Each of the twelve stator teeth in a servo motor carries its own coil, and this part keeps the coil off the iron. Use x outward from the shaft axis, y across the tooth, z rearward from the stack's front face.

The steel stack is 42 mm long. The tooth is 6.4 wide from x 20.4 to 33.9, between a shoe 7.4 wide and the yoke. The coil is 50 turns of wire, 0.79 mm over its enamel, machine-wound under tension. Its ends go to two 1 mm pins at x 34.4, y ±2.3, reaching from z 43.4 to 50.9. A circuit board 1.6 thick must rest at z 48.6, located by a 1.4 mm hole at x 34.4, y 0.

The next teeth begin at planes 15° either side. Once the teeth have closed, a 0.25 mm polyester strip is pushed in along each of these planes, between the two insulators. Supply is of the 220 V class, and the winding reaches about 120 °C. Yearly need: 2.4 million.

Every tenth of a millimetre of wall is lost to copper, so the insulator is moulded straight onto the stack in PBT-GF30. That gives 0.85 mm slot walls with no joint for a spark to find, and the steel keeps them from shrinking out of shape. The same shot holds the two pins, 3.6 mm deep in a post.

Between the cheeks 11.8 mm is left, enough for 14 turns a layer. Where slot wall meets cheek, a 0.4 mm radius nests the first turn. The winding grows toward the yoke, so the outer cheek stands 5 mm over the stack and the inner one 3.4. Both stop 0.2 mm short of the 15° planes, so neighbouring teeth can close and the 0.25 mm strip still passes through the 0.4 mm between them.

A groove in the outer cheek takes the start of the wire up past the layers. Behind it, a seat at z 48.6 and a 1.2 mm peg carry the board. The mould closes on the tooth's flanks, and one slide forms groove, seat and peg.

The part in CadQuery (millimetres):

```python
"""Tooth insulator."""

from math import cos, pi, radians, sin, tan
import cadquery as cq

frame = 80
lead_in = 0.4
mould_draft = 0.5
teeth, sheet_t, sheets = 12, 0.35, 120
stator_d, stator_bore, shrink_fit = 76, 39, 0.08
stack_z, stack_l = 21.5, sheets * sheet_t
tooth_w = 6.4
shoe_w = 7.4
shoe_back = 20.4
yoke_face = 33.9
vee_w, vee_h, punch_r = 2.8, 0.3, 0.2  # an open V joins the yokes; its flanks let each tooth in along its own radius
bobbin_wall, bobbin_end, cheek_gap = 0.85, 1.2, 0.4  # the insulator is moulded onto the stack in one piece
cheek_root_r = 0.4  # half the wall; the first turn of wire nests in it
inner_cheek, outer_cheek, cheek_corner = (1.2, 3.4), (1.1, 5), 3.3  # thickness, and height over the stack
post_t, post_y, lead_groove_y = 2.6, (-5, 3.7), -3.8
coil_pin_d, coil_pin_l, coil_pin_at = 1, 7.5, (34.4, 2.3)
seat_h = 6.6
seat_w = 1.6
board_peg_d = 1.2
board_peg_h = 2.6
wire_d, wire_over_enamel = 0.71, 0.79  # grade 2
board_t = 1.6
pin_proud = 0.7
stack_end = stack_z + stack_l
ring_board_z = stack_end + seat_h
ring_board_back = ring_board_z + board_t
coil_span, coil_core = (shoe_back + bobbin_wall, yoke_face - bobbin_wall), tooth_w / 2 + bobbin_wall


def slope(angle):
    return tan(radians(angle))


coil_pins = [(coil_pin_at[0], side * coil_pin_at[1]) for side in (-1, 1)]  # start and finish of the winding
coil_pin_places = [(x, y, ring_board_back + pin_proud - coil_pin_l - stack_z) for x, y in coil_pins]


def vee(side):
    """The corners of the ridge (side 1) or groove (side -1) on a tooth's joint face, from the inside outward."""
    turn, start = side * pi / teeth, yoke_face / cos(pi / teeth)
    return [((start + x) * cos(turn) - y * sin(turn), (start + x) * sin(turn) + y * cos(turn))
            for x, y in ((0, 0), (vee_w / 2, vee_h), (vee_w, 0), (2 * vee_w, 0))]


def tooth_stack():
    """The room that a tooth's sheets take."""
    shoe_front = stator_bore / 2 - 2
    corners = [(shoe_front, -shoe_w / 2), (shoe_back, -shoe_w / 2), (shoe_back, -tooth_w / 2), (yoke_face, -tooth_w / 2), *vee(-1), *vee(1)[::-1],
               (yoke_face, tooth_w / 2), (shoe_back, tooth_w / 2), (shoe_back, shoe_w / 2), (shoe_front, shoe_w / 2)]
    punched = cq.selectors.BoxSelector((shoe_back - 0.1, -shoe_w / 2 - 0.1, 0), (yoke_face + 0.1, shoe_w / 2 + 0.1, stack_l))
    return (
        cq.Workplane("XY")
        .polyline(corners).close()
        .extrude(stack_l)
        .edges("|Z").edges(punched).fillet(punch_r)
        .intersect(cq.Workplane("XY").circle((stator_d + shrink_fit) / 2).extrude(stack_l))
        .cut(cq.Workplane("XY").circle(stator_bore / 2).extrude(stack_l))
    )


def slot_half_w(x, gap):
    """How far a tooth's parts reach sideways at x, if they keep that gap to the next tooth's."""
    return x * tan(pi / teeth) - gap / 2 / cos(pi / teeth)


def side_view(x0, x1, z0, z1):
    return cq.Workplane("XZ").polyline([(x0, z0), (x1, z0), (x1, z1), (x0, z1)]).close()


def cheek_roots():
    """The spool along the stack, where its thin slot walls meet the drafted cheeks in a radius."""
    (inner, outer), lean, rise = coil_span, slope(mould_draft), coil_core + 2 * cheek_root_r
    half = [(inner - bobbin_wall / 2, rise), (inner - rise * lean, rise), (inner - coil_core * lean, coil_core),
            (outer + coil_core * lean, coil_core), (outer + rise * lean, rise), (outer + bobbin_wall / 2, rise)]
    roots = cq.selectors.BoxSelector((inner - 1, -coil_core - 0.1, 0), (outer + 1, coil_core + 0.1, stack_l))
    return (
        cq.Workplane("XY")
        .polyline(half + [(x, -y) for x, y in half[::-1]]).close()
        .extrude(stack_l)
        .edges("|Z").edges(roots).fillet(cheek_root_r)
    )


def bobbin_body():
    """The outside of a tooth's insulator: a spool, with a post for two pins and a seat and peg for the board."""
    (inner, outer), reach, top = coil_span, 1.5 * tooth_w, stack_l + outer_cheek[1]
    body = (
        side_view(inner - inner_cheek[0], inner, -inner_cheek[1], stack_l + inner_cheek[1])
        .extrude(reach, taper=mould_draft)
        .mirror("XZ", union=True)
    )
    body = body.union(
        side_view(outer, outer + outer_cheek[0], -outer_cheek[1], top)
        .extrude(reach, taper=mould_draft)
        .mirror("XZ", union=True)
    )
    for y in post_y:
        body = body.union(side_view(outer, outer + post_t, stack_l - 1, top).extrude(-y, taper=mould_draft))

    # the cheeks end at the middle of the slot, and the outer one loses its corners
    plan = [(x, slot_half_w(x, cheek_gap)) for x in (stator_bore / 2, frame / 2)]
    body = body.intersect(
        cq.Workplane("XY", origin=(0, 0, -frame))
        .polyline(plan + [(x, -y) for x, y in plan[::-1]]).close()
        .extrude(2 * frame)
    )
    wide, high = slot_half_w(outer, cheek_gap), stack_l / 2 + outer_cheek[1]
    body = body.intersect(
        cq.Workplane("YZ", origin=(0, 0, stack_l / 2))
        .rect(2 * (wide + 1), 2 * (high + 1))
        .extrude(frame)
        .edges("|X").chamfer(cheek_corner + 2)
    )

    spool = (
        cq.Workplane("YZ", origin=(inner - bobbin_wall / 2, 0, stack_l / 2))
        .rect(2 * coil_core, stack_l + 2 * bobbin_end)
        .extrude(outer - inner + bobbin_wall)
        .edges("|X").fillet(bobbin_end)
    )
    seat = (
        cq.Workplane("XY", origin=(coil_pin_at[0], 0, top - 0.5))
        .rect(post_t - 0.4, seat_w)
        .extrude(seat_h - outer_cheek[1] + 0.5)
    )
    peg = (
        cq.Workplane("XZ", origin=(coil_pin_at[0], 0, stack_l + seat_h))
        .polyline([(0, 0), (board_peg_d / 2, 0), (board_peg_d / 2 - 0.02, board_peg_h - 0.6), (board_peg_d / 4, board_peg_h), (0, board_peg_h)])
        .close()
        .revolve(360, (0, 0, 0), (0, 1, 0))
    )
    return body.union(spool).union(cheek_roots()).union(seat).union(peg)


def lead_groove():
    """The groove in the outer cheek, in which the start of the wire passes under the layers."""
    return (
        cq.Workplane("XY", origin=(coil_span[1], lead_groove_y, stack_l + bobbin_end + lead_in))
        .slot2D(2 * wire_d, wire_over_enamel)
        .extrude(seat_h, taper=-mould_draft)
    )


def make_coil_pin():
    return cq.Workplane("XY").circle(coil_pin_d / 2).extrude(coil_pin_l).faces("|Z").edges().chamfer(0.3)


insulator = bobbin_body().cut(tooth_stack()).cut(lead_groove())
for place in coil_pin_places:
    insulator = insulator.cut(make_coil_pin().translate(place))

result = insulator
```
